The upper arm of a bomb-disposal robot needs an end piece that joins its tube to the shoulder's output flange. Take the point where the joint's axis meets the flange's face as datum. The tube's axis is parallel to that face, 18 mm in front of it.

The flange is 54 mm across, with a 20 mm pilot 5 mm high, a 14 mm bore for cables and an O-ring round the pilot. Its four M6 threads are at ±12.5, ±12.5, and a 6 mm dowel stands 8.5 mm out, 22 mm from the axis on the side away from the tube. The tube is 45 mm outside, bored 41.4 for 33 mm, and begins 30 mm from the joint's axis. Its two 4.2 mm holes for M4 cross screws lie 16 mm from that end, opposite each other on a line parallel to the flange's face.

A cable plug, 12 x 22 mm, lies on the tube's axis from 16 to 38 mm. Peak torque about the joint is 90 N m. Outdoors, IP65; 40 a year.

Tube and spigot share an axis, so I turn the hub from 6061 bar and then mill the joint's side. The body is 50 mm across. Its spigot is 41.36 mm, which leaves 0.04 mm in the tube's bore for adhesive, and 32 mm long. Two M4 threads take cross screws as well.

A flat 18 mm from the tube's axis meets the flange. It ends 27.5 mm from the joint's axis, 0.5 mm clear of the flange's rim.

The four M6 screws come from the far side, with their heads sunk so that 26 mm of metal is clamped. Drawn to 9 kN each, at a friction of 0.15 they hold 4 x 9,000 x 0.15 x 0.0177 = 95 N m, just above the peak; pilot and dowel back them up.

A 17 mm bore, opening to 32.8 mm in the spigot, houses the plug and lets the cables turn into the tube. The back stays closed against water.

The model, in build123d:

```python
"""Link hub. The origin is where the joint's axis meets the tube's; z runs into the tube, x to the flange, and the brief's datum is at (18, 0, 0)."""

import math
from build123d import *

SEAL_DEEP = 1.15
PILOT_D = 20
OUTPUT_D = 54
OUTPUT_SCREWS, OUTPUT_HOLE, OUTPUT_HEAD = [(x, y) for x in (-12.5, 12.5) for y in (-12.5, 12.5)], 6.4, 10.8
STOP_R = 22
TUBE_SEAT = 41.4
SPIGOT_D, HUB_D, HUB_BACK, HUB_FRONT, HUB_FLAT, HUB_SEAT, SPIGOT_L = TUBE_SEAT - 0.04, 50, 27, 30, 18, 8, 32
HUB_BORE = 17
HUB_FLOOR = -15
DOWEL_D = 6
DOWEL_FIT = 6.02
DOWN = (Align.CENTER, Align.CENTER, Align.MAX)


def polar(r, angle):
    return r * math.cos(math.radians(angle)), r * math.sin(math.radians(angle))


def radial(r, angle, z):
    return Plane((*polar(r, angle), z), (0, 0, 1), (*polar(1, angle), 0))


def half_section(*corners):
    """The outline of a turned piece from corners (r, z) or (r, z, chamfer)."""
    points = []
    for k, corner in enumerate(corners):
        here = Vector(corner[:2])
        if len(corner) == 2:
            points.append(here)
        else:
            for other in (corners[k - 1], corners[(k + 1) % len(corners)]):
                points.append(here + (Vector(other[:2]) - here).normalized() * corner[2])
    return Plane.XZ * Face(Wire.make_polygon(points))


def drill(face, spots, d, depth):
    with Locations(face), Locations(*spots):
        Cylinder(d / 2, depth, align=DOWN, mode=Mode.SUBTRACT)


CENTRE = [(0, 0)]


def output_seat(face, depth, grip):
    """What meets a joint shaft's flange: pilot bore, O-ring recess, dowel hole and screw holes."""
    drill(face, CENTRE, PILOT_D, depth)
    drill(face, CENTRE, PILOT_D + 4, SEAL_DEEP)
    drill(face, [(-STOP_R, 0)], DOWEL_FIT, 9.6)
    drill(face, [(-STOP_R, 0)], DOWEL_D - 0.2, 11)
    with Locations(face), Locations((-STOP_R, 0, -11)):
        Cone(0, DOWEL_D / 2 - 0.1, 1.05, align=DOWN, mode=Mode.SUBTRACT)
    drill(face, OUTPUT_SCREWS, OUTPUT_HOLE, grip)


def link_hub_blank():
    r, end = HUB_D / 2, HUB_FRONT + SPIGOT_L
    with BuildPart() as part:
        revolve(half_section((0, -HUB_BACK), (r, -HUB_BACK), (r, HUB_FRONT, 1), (SPIGOT_D / 2, HUB_FRONT), (SPIGOT_D / 2, end, 0.8),
                             (16.4, end, 0.5), (16.4, 20), (HUB_BORE / 2, 20), (HUB_BORE / 2, HUB_FLOOR), (0, HUB_FLOOR)))
        fillet(part.edges().filter_by(GeomType.CIRCLE).sort_by(Axis.Z)[0], 6)
    return part.part


r = HUB_D / 2
with BuildPart() as part:
    add(link_hub_blank())
    with Locations((HUB_FLAT, 0, OUTPUT_D / 2 + 0.5)):
        Box(r, HUB_D, 2 * HUB_D, align=(Align.MIN, Align.CENTER, Align.MAX), mode=Mode.SUBTRACT)
    output_seat(radial(HUB_FLAT, 0, 0), HUB_FLAT + 8, HUB_D)
    drill(radial(r, 180, 0), OUTPUT_SCREWS, OUTPUT_HEAD, r - HUB_SEAT)
    for angle in (90, 270):
        drill(radial(SPIGOT_D / 2, angle, HUB_FRONT + SPIGOT_L / 2), CENTRE, 4, 5)

result = part.part
```
